A camera turret tilts on two short shafts, one on each side. On one sits the rotor of a torque motor, on the other the ring of an angle encoder. This part joins either of them to its shaft, and must come off again so that the turret can be taken apart sideways.

Datum: outer face of the fork arm, distances outward.

- Shaft: 21.97 mm in diameter from a shoulder at 4 mm to its end at 31 mm; 7075, with a 13 mm bore right through.
- Rotor: bore 28 mm, 20 mm long, from 4 to 24 mm.
- Encoder ring: bore 28 mm, 8 mm long, from 4 to 12 mm.
- Peak torque: 2 Nm, both ways.
- Access for a key is from the side, beyond the rotor.
- The same part on both shafts; 24 a year.

The rotor covers the first 20 mm, so whatever grips the shaft has to stand beyond it. That gives a sleeve with a collar, turned from 7075.

The sleeve is 27.95 mm across, for a thin film of glue in the 28 mm bores, and 20 mm long to suit the rotor; the shorter encoder ring fits on it too. With a 22 mm bore its wall is 3 mm, too thin for a good thread. The collar is therefore 34 mm across and 7 mm long. It holds one M4 set screw in 6 mm of metal.

With the screw undone, the hub has to draw straight off. On the shaft as drawn, which is plain, it can jam: the screw's point raises a burr, and the bore has only 0.03 mm of play to pass it. The shaft's designer is therefore asked for a flat 0.5 mm deep under the screw, from 24 mm to the shaft's end, before the parts are made. The burr then stays below the round, and 4 mm of the shaft's wall is left. On that flat 2 Nm is 191 N, which the screw has to hold by its grip; that is to be tested.

The part in CadQuery (millimetres):

```python
"""Tilt hub. Carries the rotor or the encoder's ring. Its set screw needs a flat on the shaft, and is undone to draw it off, before the fork arm. z runs outward from the hub's inner end, which lies 4 mm outside the fork arm's outer face."""

import cadquery as cq

EDGE = 0.3  # lead-in chamfer of turned pieces
TILT_SEAT, TILT_HUB_D, TILT_HUB_L, TILT_COLLAR = 22, 28, 20, 7

length = TILT_HUB_L + TILT_COLLAR

collar = (
    cq.Workplane("XY", origin=(0, 0, TILT_HUB_L))
    .circle((TILT_SEAT + 12) / 2)
    .extrude(TILT_COLLAR)
    .edges("%CIRCLE")
    .chamfer(EDGE)
)
part = (
    cq.Workplane("XY")
    .circle((TILT_HUB_D - 0.05) / 2)
    .extrude(TILT_HUB_L)
    .faces("<Z")
    .edges()
    .chamfer(EDGE)
    .union(collar)
)

# bore, with a lead-in at both ends
part = (
    part.faces(">Z")
    .workplane(origin=(0, 0, length))
    .hole(TILT_SEAT)
    .edges(cq.selectors.RadiusNthSelector(0))
    .chamfer(EDGE)
)

# set screw, tapped through one side of the collar, at the major diameter
screw = (
    cq.Workplane("YZ", origin=(0, 0, length - TILT_COLLAR / 2))
    .circle(4 / 2)
    .extrude(TILT_SEAT)
)

result = part.cut(screw)
```
